A blue light belt runs round the tail of our robot and should turn down behind the left wheel instead of just stopping. Design the piece that makes this turn.

Positions: y forward from the axle, z up from the floor. The belt's straight-cut diffuser is 8 mm high and ends at y = −88, where its lower edge is at z = 190; it rises 4.5° toward the tail. Your piece sits below it on the outside of the tub, a gently curved wall about 187 mm from the centre plane. The wheel's inner side is 221 mm from that plane.

The light comes from an LED tape 4 mm wide and 1 mm thick, stuck on the tub along an arc through (−80, 184), (−65, 163) and (−58, 128). Its lead enters the tub at the middle point. The tape should glow, not show as dots. Mopping water splashes here. One per robot, 60 a year.

The piece must pass light, fit a curved wall and hold a curved channel, so it can't be cut from flat sheet as a belt diffuser can. I print it in translucent resin.

Its back follows the tub with a 0.2 mm gap for adhesive, which also keeps splashes from the tape. The front stands 10 mm off the tub, so more than 20 mm remains to the wheel.

A groove in the back takes the LED tape. It is 4.8 mm wide, 0.4 mm clear on each side, and reaches 8 mm out from the tub. That leaves 2 mm of resin over the groove to spread the light. The resin alone isn't enough to hide the dots: LEDs blur into one line only if they lie about as far behind the front as they are apart. On tape that bends along such an arc they are commonly 8 mm or more apart, so a front 3.4 mm off the tub, only 2.4 mm from the LEDs, would show each dot. At 10 mm the LEDs lie 9 mm behind the front. I ask whoever chooses the tape for at least 120 LEDs per metre, which puts them no more than 8.3 mm apart.

The top edge runs parallel to the belt, 0.2 mm under the diffuser, and overlaps its end by more than 30 mm, so from the side the eye reads one line, though the piece stands about 9 mm farther out than the diffuser. From there the band, about 20 mm wide, sweeps forward and down to a point at z = 114.

The model, in build123d:

```python
"""Left light end."""

import math
from bisect import bisect
from functools import cache
from build123d import *

BOND = 0.2
BELT_Z = 187
BELT_SLOPE = 4.5
DIFFUSER_H = 8
TUB_RIM = DIFFUSER_H / 2 + BOND
FLOOR_Z, TUB_LEAN = 88, 5
LINES = [  # stations 0 to 15 from tail to nose: x, y at the belt, at the shoulder and at the tub's bottom
    (0, -458, 0, -356, 0, -414),
    (48, -456, 40, -353, 42, -412),
    (96, -444, 84, -344, 84, -403),
    (134, -428, 119, -329, 114, -390),
    (152, -394, 139, -302, 130, -360),
    (164, -348, 153, -270, 141, -322),
    (173, -300, 163, -236, 154, -284),
    (180, -245, 171, -198, 166, -236),
    (187, -165, 177, -138, 176, -165),
    (192, -60, 182, -55, 182, -60),
    (193, 45, 181, 35, 184, 45),
    (190, 130, 175, 108, 182, 124),
    (183, 186, 152, 166, 175, 178),
    (140, 209, 112, 197, 134, 201),
    (72, 214, 60, 203, 70, 207),
    (0, 215, 0, 204, 0, 208),
]
TUB_STEP = [  # station, share of the tub's depth at which the bumper band ends
    (0, 0.23), (2, 0.23), (4, 0.23), (5.8, 0.27), (7, 0.36), (7.6, 0.55), (8, 0.74), (8.3, 0.76), (9, 0.76), (12, 0.66), (13, 0.62), (15, 0.62)]
CHIN = [(0, 0), (9, 0), (10, 0), (11, 4), (12, 18), (13, 21), (14, 27), (15, 28)]  # station, rise of the tub's bottom edge
END_LIGHT, END_LIGHT_T = [(-80, 184), (-65, 163), (-58, 128)], 10  # y and z on the arc of the tail light's end
END_TAPE_W = 4
END_GROOVE = 8  # from the tub; the LEDs need this depth to blur into one line


def tilted(z, slope):
    """A plane through height z on the axle that falls toward the nose."""
    return Plane(origin=(0, 0, z), x_dir=(1, 0, 0), z_dir=(0, math.sin(math.radians(slope)), math.cos(math.radians(slope))))


BELT = tilted(BELT_Z, BELT_SLOPE)
STEPS = 4  # points of a line from one station to the next
TUB_FLOWS = [(3, 7)]


def on_plane(plane, x, y):
    return Vector(x, y, plane.origin.Z - y * plane.z_dir.Y / plane.z_dir.Z)


def mix(a, b, t):
    return a + (b - a) * t


def fair(rows, rounds=2, mirrored=()):
    """Rows on the cubic spline that the given rows control. It runs on through both ends into its mirror image if some columns are mirrored."""
    def beyond(row, end):
        return [(-v if k in mirrored else v) if mirrored else 2 * e - v for k, (v, e) in enumerate(zip(row, end))]
    for _ in range(rounds):
        rows = [beyond(rows[1], rows[0]), *rows, beyond(rows[-2], rows[-1])]
        rows = [row for a, b, c in zip(rows, rows[1:], rows[2:])
                for row in ([(u + 6 * v + w) / 8 for u, v, w in zip(a, b, c)], [(v + w) / 2 for v, w in zip(b, c)])][:-1]
    return rows


def along(table):
    """A table by station, read at every point of the body's lines."""
    rows = fair(table, 4)
    stations, values = [row[0] for row in rows], []
    for i in range(STEPS * (len(LINES) - 1) + 1):
        k = min(max(bisect(stations, i / STEPS), 1), len(rows) - 1)
        t = (i / STEPS - stations[k - 1]) / (stations[k] - stations[k - 1])
        values.append([mix(a, b, t) for a, b in zip(rows[k - 1][1:], rows[k][1:])])
    return values


def tangents(line):
    """A line is the right half of a closed curve, from the centre plane round to the centre plane."""
    ends = [Vector(-line[1].X, line[1].Y, line[1].Z), *line, Vector(-line[-2].X, line[-2].Y, line[-2].Z)]
    return [(b - a).normalized() for a, b in zip(ends, ends[2:])]


def outward(line, up=Vector(0, 0, 1)):
    return [t.cross(up).normalized() for t in tangents(line)]


def blend(before, corner, after, size):
    """Five lines that round off the edge between two faces."""
    rows = [(c + (a - c).normalized() * size, c, c + (b - c).normalized() * size) for a, c, b in zip(before, corner, after)]
    return [[mix(mix(a, c, t), mix(c, b, t), t) for a, c, b in rows] for t in (0, 0.25, 0.5, 0.75, 1)]


def sunk(lines, depth, closed=False):
    """The lines of the surface that lies depth under the given one. The first line is a flat mouth, or a flat end if closed; the last is a flat end."""
    def flat(line):
        return (line[-1] - line[0]).cross(Vector(1, 0, 0)).normalized()
    middle = len(lines[0]) // 2
    hand = math.copysign(1, tangents(lines[0])[middle].cross(lines[-1][middle] - lines[0][middle]).X)
    axis = (lines[-1][0] + lines[-1][-1] - lines[0][0] - lines[0][-1])
    first, last = (flat(line) * math.copysign(1, way * flat(line).dot(axis)) for line, way in ((lines[0], -1), (lines[-1], 1)))
    result = []
    for k, line in enumerate(lines):
        moved = []
        for i, (p, t) in enumerate(zip(line, tangents(line))):
            m = t.cross(p - lines[k - 1][i]).normalized() * hand if k else first
            n = t.cross(lines[k + 1][i] - p).normalized() * hand if k + 1 < len(lines) else last
            c, d = m.dot(n), depth if k or closed else 0
            moved.append(p - (m + n) * (depth / (1 + c)) if d == depth else p - (m * (d - c * depth) + n * (depth - c * d)) / (1 - c * c))
        result.append(moved)
    return result


def ring(line):
    """The closed curve through a line and its mirror image, a long one in six spans that meet smoothly."""
    points = [*line, *(Vector(-p.X, p.Y, p.Z) for p in line[-2:0:-1])]
    count, half = len(points), len(line) - 1
    if half < 30:
        return Wire([Edge.make_spline(points, periodic=True, parameters=list(range(count + 1)))])
    def slope(k):
        return ((points[(k + 1) % count] - points[k - 1]) * 8 - (points[(k + 2) % count] - points[k - 2])) / 12
    knots = [round(half * share) for share in (0.11, 0.49, 0.81)]
    knots += [count - k for k in knots[::-1]]
    return Wire([Edge.make_spline([points[k % count] for k in range(a, b + 1)], [slope(a), slope(b % count)], parameters=list(range(b - a + 1)), scale=False)
                 for a, b in zip(knots, [*knots[1:], knots[0] + count])])


def skin(lines, smooth=()):
    """A solid lofted through the lines: straight from each to the next, but flowing through each (first, last) of smooth."""
    rings, flows, k = [ring(line) for line in lines], dict(smooth), 0
    faces = [Face(rings[0]), Face(rings[-1])]
    while k < len(rings) - 1:
        last = flows.get(k, k + 1)
        faces += Shell.make_loft(rings[k:last + 1], ruled=last == k + 1).faces()
        k = last
    return Solid(Shell(faces)).fix()


def sheet(outer, inner, smooth=()):
    """The wall between two skins: down the outer one, across its mouth and up the inner one."""
    n = len(outer)
    return skin([*outer[::-1], *inner], [*((n - 1 - b, n - 1 - a) for a, b in smooth), *((n + a, n + b) for a, b in smooth)])


def corners(points):
    """A flat face from corners (x, y) or (x, y, radius)."""
    spots, edges, turns = [Vector(p[0], p[1]) for p in points], [], []
    for k, (p, given) in enumerate(zip(spots, points)):
        a, b = (spots[k - 1] - p).normalized(), (spots[(k + 1) % len(spots)] - p).normalized()
        radius, half = (given[2] if len(given) > 2 else 0), math.radians(a.get_angle(b) / 2)
        reach = radius / math.tan(half)
        turns.append((p + a * reach, p + (a + b).normalized() * (radius / math.sin(half) - radius), p + b * reach) if radius else (p, None, p))
    for before, (start, middle, end) in zip([turns[-1], *turns], turns):
        if (start - before[2]).length > 1e-6:
            edges.append(Edge.make_line(before[2], start))
        if middle is not None:
            edges.append(Edge.make_three_point_arc(start, middle, end))
    face = Face(Wire(edges))
    return face if face.normal_at().Z > 0 else -face


def both_sides(half):
    """Corners of a symmetric outline from those of its right half."""
    return [*half, *((-p[0], *p[1:]) for p in half[::-1] if p[0])]


def oblong(width, height, radius):
    return corners(both_sides([(width / 2, -height / 2, radius), (width / 2, height / 2, radius)]))


def prism(plane, face, start, end):
    return Solid.extrude(plane.offset(start) * face, plane.z_dir * (end - start))


def beyond(plane, height=0, way=1):
    """All that lies on one side of a plane."""
    return prism(plane, oblong(1400, 1400, 0), height, height + way * 700)


PLAN = fair(LINES, mirrored=(0, 2, 4))
BELT_LINE = [on_plane(BELT, row[0], row[1]) for row in PLAN]
BELT_OUT = outward(BELT_LINE, BELT.z_dir)


def over_belt(point):
    return (point - BELT.origin).dot(BELT.z_dir)


def tub_wall(height):
    """The tub's bumper band at a height over the belt."""
    return [p + (BELT.z_dir + n * math.tan(math.radians(TUB_LEAN))) * height for p, n in zip(BELT_LINE, BELT_OUT)]


@cache
def tub_lines(depth=0):
    bottom = [Vector(row[4], row[5], FLOOR_Z + rise) for row, (rise,) in zip(PLAN, along(CHIN))]
    band = [mix(p, q, -share * over_belt(b)) for p, q, b, (share,) in zip(BELT_LINE, tub_wall(-1), bottom, along(TUB_STEP))]
    steps = [min(5, 0.5 * (a - b).dot(n)) for a, b, n in zip(band, bottom, BELT_OUT)]
    under = [a - n * step - BELT.z_dir * 6 for a, n, step in zip(band, BELT_OUT, steps)]
    floor = [Vector(q.X, min(q.Y, 40 + 0.42 * q.Y), FLOOR_Z) for q in (b - n * 16 for b, n in zip(bottom, outward(bottom)))]
    return sunk([tub_wall(10), band, under, *blend(under, bottom, floor, 8), floor], depth)


@cache
def tub_body(depth=0):
    return skin(tub_lines(depth), TUB_FLOWS)


SIDE = {1: Plane.YZ, -1: Plane(origin=(0, 0, 0), x_dir=(0, -1, 0), z_dir=(-1, 0, 0))}


def mirrored(solid):
    return solid.mirror(Plane.YZ)


def behind_end_light(grow, height):
    """The room of the LED tape on the tub's right side."""
    with BuildSketch(SIDE[1].offset(165)) as track:
        SlotArc(Edge.make_three_point_arc(*END_LIGHT), END_TAPE_W + 2 * grow)
    return extrude(track.sketch, 40, dir=(1, 0, 0), mode=Mode.PRIVATE) & tub_body(-height)


@cache
def make_right_light_end():
    """The tail light's end, which turns down behind the wheel."""
    # apart from the flat-cut diffuser
    groove = behind_end_light(0.4, END_GROOVE)
    with BuildPart() as end:
        with BuildSketch(SIDE[1].offset(165)):
            add(corners([(-128, 200), (-120, 190), (-92, 184, 30), (-74, 160, 40), (-68, 132, 40), (-50, 114, 1), (-49, 130, 30), (-54, 166, 40), (-76, 198)]))
        extrude(amount=40)
        add(sheet(tub_lines(-END_LIGHT_T), tub_lines(-BOND), TUB_FLOWS), mode=Mode.INTERSECT)
        add([beyond(BELT, -TUB_RIM), groove], mode=Mode.SUBTRACT)
    return end.part


with BuildPart() as end:
    add(mirrored(make_right_light_end()))

result = end.part
```
